This block guides the right side of a tool carriage on its rail. Depths count forward from the post's face, widths from the rail's centre, heights from the cross shaft.

- Rail: neck 11 mm wide to depth 4, head 17 mm wide from 4 to 10. An 8 mm rack on it reaches depth 15.5.
- Shaft: 6 mm, at depth 21.5. Its pinion is 16 mm across and 8 mm wide, centred on the rail, with an 11 mm hub outward, and goes in from the front. A bush, 10 by 5 mm, belongs on the inner side.
- Pivot rod: 10 mm, 48 below, depth 23.5.
- Carriage plate: outside, 12.5 mm from centre, with M6 screws 17 and 33 below at depth 21.5.
- Inner room: 12.8 mm from centre at the rod, where a bush ends; 15 mm elsewhere.
- End stops: 110 below and 50 above. Travel: 50 down, 37 up.

Up to 265 N pulls it off the rail. Wet, salty, no regular grease. 6 a year.

Sliding on aluminium, wet and ungreased, suits acetal, and at six a year it is milled from a block.

The travel sets the ends: 60 mm below the shaft and 13 mm above it, so 73 mm long. It is 25 mm wide, which puts its outer face on the carriage plate, and reaches to depth 33.

Three nested slots fit the rail. The head's slot is 17.5 mm wide, with 0.1 mm play in front of the head and behind it; the neck's is 12 mm, so only the head guides. Behind the head two lips hold the slider on. They bear on 2 × 2.5 × 73 = 365 mm², so 265 N makes 0.7 MPa.

An 18 mm window opens to the front and the outer side, and lets the pinion in. The cheek left on the inner side is 7.8 mm thick and holds the bush in a 10 mm bore. The rod has its own 10 mm bore, and two M6 threads run right across for the plate.

CAD program (FreeCAD, mm):

```python
"""Slider right: the left one mirrored, so here y points inward and the window opens toward -y."""

import FreeCAD as App
import Part
from FreeCAD import Vector

LEAD_IN = 0.4  # at the mouths of bores that something is pressed or slid into
BRACKET_Y = 118
BRACKET_T = 16
BRACKET_GAP = 1
CLEVIS_W = BRACKET_T + 2 * BRACKET_GAP
TUBE = 20
CROSS_T = 6
CROSS_FACES = [y - CLEVIS_W / 2 for y in (-BRACKET_Y, BRACKET_Y)]
FRONT_Y = CROSS_FACES[0] - CROSS_T - TUBE / 2
RAIL_W = 17
RAIL_NECK = 11
RAIL_STEP = 4
RAIL_H = 10
RAIL_FLOOR = 5.5
RAIL_Y = FRONT_Y - TUBE / 2
MODULE = 1
PINION_TEETH = 14
GEAR_W = 8
PINION_R = MODULE * PINION_TEETH / 2
RACK_H = 10
SHAFT_Z = 385
SHAFT_DEPTH = RAIL_FLOOR + RACK_H - MODULE + PINION_R
SHAFT_Y = RAIL_Y - SHAFT_DEPTH
SLIDER_W, SLIDER_DEPTH, SLIDER_ENDS, SLIDER_WINDOW, SLIDER_SCREWS, SLIDE_PLAY = 25, 33, (-60, 13), 18, (-33, -17), 0.1
SLIDER_GAP, SIDE_PLAY, RACK_WAY = 0.5, 0.25, GEAR_W + 1.4  # the side play takes up the scatter of the two posts
SLIDER_WAYS = [(RAIL_NECK + 4 * SIDE_PLAY, 0, RAIL_STEP), (RAIL_W + 2 * SIDE_PLAY, RAIL_STEP - SLIDE_PLAY, RAIL_H + SLIDE_PLAY), (RACK_WAY, 0, RAIL_FLOOR + RACK_H + 0.8)]
BUSH_D = 10
PIVOT_Y = SHAFT_Y - 2
PIVOT_Z = SHAFT_Z - 48
Y = Vector(0, 1, 0)


def bore(d, depth, at, way):
    return Part.makeCylinder(d / 2, depth, at, way)


def lead_in(d, at, way):
    """The chamfer at the mouth of a bore."""
    return Part.makeCone(d / 2 + LEAD_IN, d / 2, LEAD_IN, at, way)


def make_slider_left():
    """x along the rail from the cross shaft, y outward, z forward from the post's face. The cheek beside the window carries the shaft's inner bush."""
    length = SLIDER_ENDS[1] - SLIDER_ENDS[0]
    slider = Part.makeBox(length, SLIDER_W, SLIDER_DEPTH - SLIDER_GAP, Vector(SLIDER_ENDS[0], -SLIDER_W / 2, SLIDER_GAP))
    for width, low, high in SLIDER_WAYS:
        slider = slider.cut(Part.makeBox(length, width, high - low, Vector(SLIDER_ENDS[0], -width / 2, low)))

    window = Part.makeBox(SLIDER_WINDOW, SLIDER_W, SLIDER_DEPTH, Vector(-SLIDER_WINDOW / 2, -RACK_WAY / 2, RAIL_FLOOR + RACK_H))
    window = window.makeFillet(2, [e for e in window.Edges if e.BoundBox.ZLength > 1])
    slider = slider.cut(window)

    for x in SLIDER_SCREWS:
        slider = slider.cut(bore(6, SLIDER_W, Vector(x, SLIDER_W / 2, SHAFT_DEPTH), Y * -1))
    for x, z in ((0, SHAFT_DEPTH), (PIVOT_Z - SHAFT_Z, RAIL_Y - PIVOT_Y)):
        mouth = Vector(x, -SLIDER_W / 2, z)
        slider = slider.cut(bore(BUSH_D, SLIDER_W, mouth, Y))
        slider = slider.cut(lead_in(BUSH_D, mouth, Y))
    return slider.removeSplitter()


result = make_slider_left().mirror(Vector(0, 0, 0), Y)
Part.show(result)
```
